Our walking robot waves at visitors and sometimes touches them, so each arm needs a soft, blunt end. It doesn't have to grip, but a load of 3 kg may be strapped on just above it, and it must not slip off or mark furniture.

The forearm ends in a metal tube, 20 mm outside and 16 inside. Measured from the tube's end, its last 40 mm are bare; there the forearm's cover begins, 30 mm across at that point. The hand should look as if it grew out of that cover.

In a quick wave the strapped load may pull along the tube with three times its weight. The hand also breaks the arm's fall when the robot goes down. Indoor use, frequent wiping with cleaners. Quantity: 400 a year.

A ball has no edge that can hurt, from whatever side it arrives. I mould it solid from EPDM, which is soft and stands cleaners.

It is 66 mm across. The tube ends 10 mm past the centre, so 23 mm of rubber lie beyond its end and, level with the centre, 23 mm round its sides. Aslant over the tube's rim there are 19 mm. Towards the cover the rubber thins, to less than 5 mm at the flat top: there the metal is least protected.

The top is cut flat 29.5 mm above the centre. That leaves a face of 29.6 mm, which meets the 30 mm cover across a gap of 0.5 mm.

One blind hole, 20.1 mm wide and 39.5 deep, leaves 0.1 mm for adhesive. Its wall offers about 2,480 mm². Three times 3 kg pulls with 88 N, or 0.04 MPa in the bond. A small chamfer leads the tube in. The hole is a plain core in the mould.

The part in build123d (millimetres):

```python
"""Ball hand. The origin is the ball's centre; the tube comes in from above, along z, and ends at z = -10."""

from collections import namedtuple
from build123d import *

FOREARM = 320
GLUE = 0.1
LEAD_IN = 0.5
Ring = namedtuple("Ring", "bore d width")
Form = namedtuple("Form", "rows shut mid step points lean draft", defaults=((), None, 14, 32, 0, 0))
FOREARM_FORM = Form((
    (-290, -15, 15, 5, 35, 2), (-220, -19, 19, 2, 38, 2), (-140, -24, 24, -1, 42, 2.2), (-95, -28, 28, -2, 44, 2.5),
    (-75, -34, 34, -2, 45, 2.8), (-55, -45, 45, -2, 45, 3.4), (-28, -50, 50, -2, 45, 4),
))
FOREARM_FOOT = -48
FOREARM_TUBE = Ring(16, 20, 280)
BALL_D = 66


def lathe(*corners):
    """Half section of a turned piece from (diameter, z) or (diameter, z, chamfer)."""
    points, result = [Vector(c[0] / 2, 0, c[1]) for c in corners], []
    for before, here, after, corner in zip(points[-1:] + points, points, points[1:] + points, corners):
        result += [here + (other - here).normalized() * corner[2] for other in (before, after)] if corner[2:] else [here]
    return Face(Wire.make_polygon(result))


def at_z(z):
    """Plan view (x, y); extrudes upward."""
    return Plane.XY.offset(z)


def bore(place, d, depth):
    """A seat with a lead-in chamfer."""
    section = lathe((0, 0), (d + 2 * LEAD_IN, 0), (d, -LEAD_IN), (d, -depth), (0, -depth))
    revolve(place * section, Axis(place), mode=Mode.SUBTRACT)


wrist, tube_end = FOREARM + FOREARM_FORM.rows[0][0] - 0.5, FOREARM + FOREARM_FOOT - 2 - FOREARM_TUBE.width
with BuildPart() as part:
    Sphere(BALL_D / 2)
    split(bisect_by=at_z(wrist), keep=Keep.BOTTOM)
    bore(Pos(Z=wrist), FOREARM_TUBE.d + GLUE, wrist - tube_end)

result = part.part
```
